A belt drives a large platter by its rim. Where each of its two free spans meets the rim, a hand could be drawn in; one part is wanted that blocks either place.

Datum: the platter's axis on the deck. For one span, x runs along the belt from its touching point toward the pulley and y points out to the belt. The other span is its mirror image.
- Rim: 261 mm radius, 8 to 20 mm above the deck
- Belt: inner face at y = 259 mm, 9.5 to 18.5 mm above the deck
- Pulley flange begins at x = 165 mm
- To tension the belt, the pulley slides up to 2.5 mm toward the platter's axis or away from it
- M4 threads in the deck at (110, 248) and (126, 245) mm
- Free height 25 mm
- Beside one of the nips, the hood's door post stands at x = 35 mm, from y = 272.2 mm outward
- The belt can pull a caught hand with 65 N (1 N m motor, belt cords at 15.3 mm radius)
- Wiped with ethanol
- Two per machine, 200 a year

Filling the wedge between belt and rim is surer than a cover over it, since there is then no space for a finger. The guard runs from x = 62 to 135 mm. Ahead of its thin end, belt and rim are at most 259 − √(261² − 62²) = 5.5 mm apart, too little for a whole finger but not for its tip: ISO 13857 reckons with a fingertip reaching up to 10 mm into a slot of 4 to 6 mm, and the belt's edge lies only 1.5 mm below the platter's top. With the guard alone, the nip could still pinch a fingertip from above. So the guard carries a 1.5 mm stainless plate under its screw heads, which reaches back over the slot to x = 30 mm, out past the belt to y = 268 mm, for stiffness, and 1 mm in over the rim. With button heads of 2.2 mm this stands 24.7 mm high. The plate is a piece of its own, since a lip milled on the guard would lie underneath when the guard is turned over for the other nip. It is asked of the sheet-metal designer: from x = 30 to 135 mm, its inner edge an arc of 260 mm radius, with two 4.5 mm holes over the guard's and the notch described below. The platter mustn't run without it.

One face is straight and stands 1.5 mm from the belt at the thin end. The other is an arc of 262.5 mm radius, 1.5 mm from the rim. Both gaps keep the guard clear of the moving parts while the pulley is at the middle of its slide. At the inner end the belt lies 2 mm further in at the pulley, 183 mm along, and so 2 × 135/183 = 1.5 mm further in at the thick end, where it would rub on a face parallel to it. The straight face therefore leans, from y = 257.5 mm at the thin end to 256 mm at the thick end, and 1.5 mm stays free there.

It is 21 mm high, which holds the plate 1 mm above the platter's top, and so covers the belt's whole width. Top and bottom are alike: turned over, the same piece fits the mirrored nip, and one milling program serves all 200. The flat plate is turned over too, and again lies on top.

Two 4.5 mm holes at the thick end take the screws; a single one would let 65 N swing the guard into the belt. Until they are tight, the play in the holes lets the thin end, 56 mm away, move 0.5/16.3 × 56 = 1.7 mm, so it is pressed against a 1.5 mm shim on the rim while they are tightened; the belt would give way to a shim. At the inner end of the pulley's slide, the belt still clears the thin end by 1.5 − 2 × 62/183 = 0.8 mm. The stainless plate covers this place, so it has a notch in its edge over the rim, from x = 64 to 74 mm and out to y = 256 mm, through which the shim is drawn out. Only the 1.5 mm gap lies open there. The play in the plate's own holes lets its free end move 0.5/16.3 × 88 = 2.7 mm. Inward, that leaves 260 − 2.7 − 255.5 = 1.8 mm to the corners of the passing stackers, which is why the plate laps the rim by only 1 mm; outward, it opens a slit of 1.7 mm at the rim, too narrow for a fingertip. At the hood's door post the plate can swing 0.5/16.3 × 83 = 2.5 mm outward, which leaves 272.2 − 268 − 2.5 = 1.7 mm. The guard is milled from 6061-T6 and anodised. The upright edges, the plate's too, are rounded 1 mm.

The part in FreeCAD (millimetres), without the plate:

```python
"""Nip guard; its cover plate is a piece of its own. Its origin is on the platter's axis at half the guard's height, 10.5 mm above the deck, and x runs along the belt's free span."""

import FreeCAD as App
import Part
from FreeCAD import Vector

CLEAR = {2: 2.4, 2.5: 2.9, 3: 3.4, 4: 4.5, 5: 5.5, 6: 6.6}
PLATTER_R = 261
BELT_R = 259
GUARD_X, GUARD_H, GUARD_GAP, GUARD_HOLES = (62, 135), 21, 1.5, [(110, 248), (126, 245)]  # wedges that fill the belt's two nips
GUARD_LEAN = 1.5  # the belt comes so much nearer to the thick end when the pulley slides in


def holes(shape, places, d):
    drills = [Part.makeCylinder(d / 2, GUARD_H + 2, Vector(x, y, -GUARD_H / 2 - 1)) for x, y in places]
    return shape.cut(Part.makeCompound(drills))


def block(x, y, z):
    """A box between two values on each axis."""
    return Part.makeBox(*(abs(b - a) for a, b in (x, y, z)), Vector(min(x), min(y), min(z)))


(thin, thick), face_y = GUARD_X, BELT_R - GUARD_GAP
outline = [(thin, 0), (thick, 0), (thick, face_y - GUARD_LEAN), (thin, face_y), (thin, 0)]
guard = Part.Face(Part.makePolygon([Vector(x, y, -GUARD_H / 2) for x, y in outline])).extrude(Vector(0, 0, GUARD_H))
guard = guard.cut(Part.makeCylinder(PLATTER_R + GUARD_GAP, GUARD_H + 2, Vector(0, 0, -GUARD_H / 2 - 1)))
guard = guard.makeFillet(1, [e for e in guard.Edges if e.BoundBox.ZLength > GUARD_H / 2])
guard = holes(guard, GUARD_HOLES, CLEAR[4])

result = guard
Part.show(result)
```
